An outer-rotor motor needs a body for its magnets, joined to a shaft in the middle. Positions run rearward from the front end of the hub.

- 28 magnets, 15 mm long, form a ring 45.96 mm across from 5 to 20 mm. The mean field in the gap is about 0.85 T and needs a return path.
- Shaft: 13 spline teeth, module 0.6, tips 7.83 mm, to be pressed in; the next bearing starts at 5.7 mm.
- Winding ends, 27 to 41 mm across, begin at 3 mm.
- A 12 mm shaft seal needs a hard-wearing land at 0.6 to 1.6 mm. Its fixed carrier is 18 mm across and reaches to 3.7 mm; outside it, fixed parts end at 1.1 mm.
- The housing bore narrows to 49.2 mm.
- Peak 2.6 N·m, 4,200 rpm.
- Yearly need: 1,500.

The wall has to carry half of each pole's flux. The poles are 4.9 mm apart at the gap, so that is 2.45 mm × 0.85 T, and a 1.3 mm wall, 1.26 mm of it steel under the plating, carries it at about 1.65 T. This rules out aluminium. The cup is then 48.6 mm across, with 0.3 mm to the housing.

The magnets sit in a 46 mm bore against a 0.5 mm ledge. A web 0.9 mm thick leaves 0.5 mm to the winding. Near the hub it steps back around the seal's carrier, so that this carrier and the winding overlap in length.

The hub's first 1.6 mm is ground for the lip, and measures 12 mm with its plating. A spline broached through its 5 mm carries the torque at about 32 MPa.

I choose free-cutting 11SMnPb30 because nearly everything is turned away. The shaft sits on the spline's 7.8 mm circle and clears the bore inside it, so the magnet seat is finished after broaching, with the cup centred on that circle, to keep the air gap even. Nickel plating keeps rust off. The steel under the seal's lip is not hardened: bare, at about 150 HB, it would miss the 45 HRC that is usual under a lip at 2.6 m/s. So the plating is electroless nickel, 0.02 mm thick and at least 500 HV (about 49 HRC), over a nickel strike, because the steel's lead hinders its bond. All sizes hold after plating: before it, the land is ground to 11.96 mm and the spline is broached 0.02 mm larger on every face. The layer is thin, so its wear under the lip is to be tested.

The part in CadQuery (millimetres):

```python
"""Rotor cup, plated with 0.02 mm of electroless nickel, at least 500 HV; all sizes hold after plating."""

import math
import cadquery as cq

EDGE = 0.15
LEAD = 0.3
MODULE = 0.6
PRESSURE_ANGLE = 20
SUN_TEETH = 13  # the shaft's front end is a sun gear, and its teeth run on as the spline
SHIFT = 0.4  # profile shift of these teeth
SPLINE = (7.1, 7.8)  # inner and outer diameter of the hub's spline
SEAL_BORE = 12
STATOR_D = 43
AIR_GAP, MAGNET_T = 0.3, 1.2
CUP_BORE = STATOR_D + 2 * (AIR_GAP + MAGNET_T)
CUP_D = 48.6  # its wall carries the magnets' flux
CUP_WEB = 0.9
CUP_RECESS, CUP_CROWN_D = (12.1, 19), 21  # the web steps back round the seal; behind the ground land the hub keeps only its grinding stock
Z_CUP = 30.7
Z_CUP_WEB = 32.3
Z_CUP_END = 51
Z_STACK = 35.7
CUP_L, CUP_FRONT, CUP_HUB_L = (z - Z_CUP for z in (Z_CUP_END, Z_CUP_WEB, Z_STACK))
CUP_LEDGE = CUP_BORE - 1
CUP_OUTSIDE = [(SEAL_BORE, 0, 0.4), (SEAL_BORE, CUP_FRONT), (CUP_RECESS[0], CUP_FRONT), (CUP_RECESS[0], CUP_HUB_L - CUP_WEB), (CUP_RECESS[1], CUP_HUB_L - CUP_WEB), (CUP_RECESS[1], CUP_FRONT),
               (CUP_D, CUP_FRONT, LEAD), (CUP_D, CUP_L, EDGE)]
CUP_INSIDE = [(SPLINE[0], 0, EDGE), (SPLINE[0], CUP_HUB_L), (CUP_CROWN_D, CUP_HUB_L), (CUP_CROWN_D, CUP_FRONT + CUP_WEB), (CUP_LEDGE, CUP_FRONT + CUP_WEB),
              (CUP_LEDGE, CUP_HUB_L), (CUP_BORE, CUP_HUB_L), (CUP_BORE, CUP_L, LEAD)]


def polar(radius, angle):
    return radius * math.cos(math.radians(angle)), radius * math.sin(math.radians(angle))


def chamfered(corners):
    """The closed run of (diameter, z) through these corners, with their chamfers cut."""
    run = []
    for before, corner, after in zip([corners[-1], *corners], corners, [*corners[1:], corners[0]]):
        size = corner[2] if len(corner) > 2 else 0
        for other in (before, after) if size else ():
            share = size / math.hypot((other[0] - corner[0]) / 2, other[1] - corner[1])
            run.append((corner[0] + (other[0] - corner[0]) * share, corner[1] + (other[1] - corner[1]) * share))
        if not size:
            run.append(corner[:2])
    return run


def section(outside, inside):
    """Half the section of a turned piece; outside and inside both run from front to rear."""
    return cq.Workplane("XZ").polyline([(d / 2, z) for d, z in chamfered(outside + inside[::-1])]).close()


def flank(teeth, shift, thinning, inner, outer, steps=4):
    """Points (radius, half the tooth's angle) up one involute flank, between two diameters."""
    alpha = math.radians(PRESSURE_ANGLE)
    base, involute = MODULE * teeth / 2 * math.cos(alpha), lambda a: math.tan(a) - a
    half = (math.pi / 2 + 2 * shift * math.tan(alpha) - thinning / MODULE) / teeth + involute(alpha)
    radii = [base + (outer / 2 - base) * (k / steps) ** 1.5 for k in range(steps + 1)]
    return [(r, math.degrees(half - involute(math.acos(min(base / r, 1))))) for r in [inner / 2, *radii]]


def toothed(teeth, shift, thinning, inner, outer):
    """The outline of a spur gear, with a tooth on +x."""
    side, pitch = flank(teeth, shift, thinning, inner, outer), 360 / teeth
    outline = cq.Workplane("XY").moveTo(*polar(inner / 2, -side[0][1]))
    for k in range(teeth):
        middle = k * pitch
        rise = [polar(r, middle - angle) for r, angle in side]
        fall = [polar(r, middle + angle) for r, angle in reversed(side)]
        outline = (
            outline.lineTo(*rise[1])  # radial below the base circle
            .spline(rise[2:], includeCurrent=True)
            .threePointArc(polar(outer / 2, middle), fall[0])
            .spline(fall[1:-1], includeCurrent=True)
            .lineTo(*fall[-1])
            .threePointArc(polar(inner / 2, middle + pitch / 2), polar(inner / 2, middle + pitch - side[0][1]))
        )
    return outline.close()


spaces = toothed(SUN_TEETH, SHIFT, 0, SPLINE[0] - 0.1, SPLINE[1]).extrude(CUP_HUB_L)
cup = section(CUP_OUTSIDE, CUP_INSIDE).revolve(360, (0, 0, 0), (0, 1, 0)).cut(spaces)

result = cup
```
